A thermistor sits glued in a small bore in the wall of a vacuum pump's base. The bore runs through into the vacuum, so its outer mouth needs closing.

Requirements, measured from the flat seat round the mouth:
- the bore is 5 mm, and the probe begins 10 mm in;
- an O-ring of 5 x 1.5 mm lies in a groove in the seat that reaches 8.8 mm across;
- two M2.5 threads, 5.5 mm deep, stand opposite each other on a 13 mm circle;
- the seat is a spot face 22 mm across;
- screw heads should not stand out, as hoses and hands pass here;
- room air outside, vacuum inside, removable for changing the probe;
- 400 a year.

Air presses on the sealed 8.8 mm circle with only about 6 N, so the screws and not the pressure decide the thickness. The cover is a stainless disc turned from bar, 20 mm across to drop inside the spot face.

It is 4 mm thick: 2.5 mm of counterbore sinks the M2.5 heads flush, and 1.5 mm stays under them. An M2.5 x 6 screw then reaches 4.5 mm into the 5.5 mm thread and cannot bottom.

A spigot 4.9 mm across and 5 mm long centres the cover in the bore and ends 5 mm short of the probe. The face round it is flat, because the groove is in the base, and it closes metal to metal.

The part in FreeCAD (millimetres):

```python
"""Probe cover."""

import FreeCAD as App
import Part
from FreeCAD import Vector
import math

PROBE_BORE, PROBE_FLANGE = 5, 1.5
HOLES_CIRCLE, HOLES_N, HOLES_START = 13, 2, 65
PROBE_COVER_D, PROBE_COVER_T, PORT_SPIGOT = 20, 4, 5
M_CLEAR, M_COUNTERBORE = 2.9, 5  # M2.5


def section(*corners):
    """Half section of a round piece. A corner is (r, z)."""
    points = [Vector(r, 0, z) for r, z in corners]
    return Part.Face(Part.makePolygon(points + points[:1]))


def circle_of(circle, n, start, z=0):
    angles = [math.radians(start + 360 * i / n) for i in range(n)]
    return [Vector(circle / 2 * math.cos(a), circle / 2 * math.sin(a), z) for a in angles]


spigot = PROBE_BORE / 2 - 0.05
rim = PROBE_COVER_D / 2
cover = section((0, -PORT_SPIGOT), (spigot - 0.4, -PORT_SPIGOT), (spigot, -PORT_SPIGOT + 0.4), (spigot, 0), (rim, 0),
                (rim, PROBE_COVER_T - 0.3), (rim - 0.3, PROBE_COVER_T), (0, PROBE_COVER_T))
cover = cover.revolve(Vector(0, 0, 0), Vector(0, 0, 1), 360)

down = Vector(0, 0, -1)
for p in circle_of(HOLES_CIRCLE, HOLES_N, HOLES_START, PROBE_COVER_T + 1):
    cover = cover.cut(Part.makeCylinder(M_CLEAR / 2, PROBE_COVER_T + 2, p, down))
    cover = cover.cut(Part.makeCylinder(M_COUNTERBORE / 2, PROBE_COVER_T - PROBE_FLANGE + 1, p, down))

result = cover
Part.show(result)
```
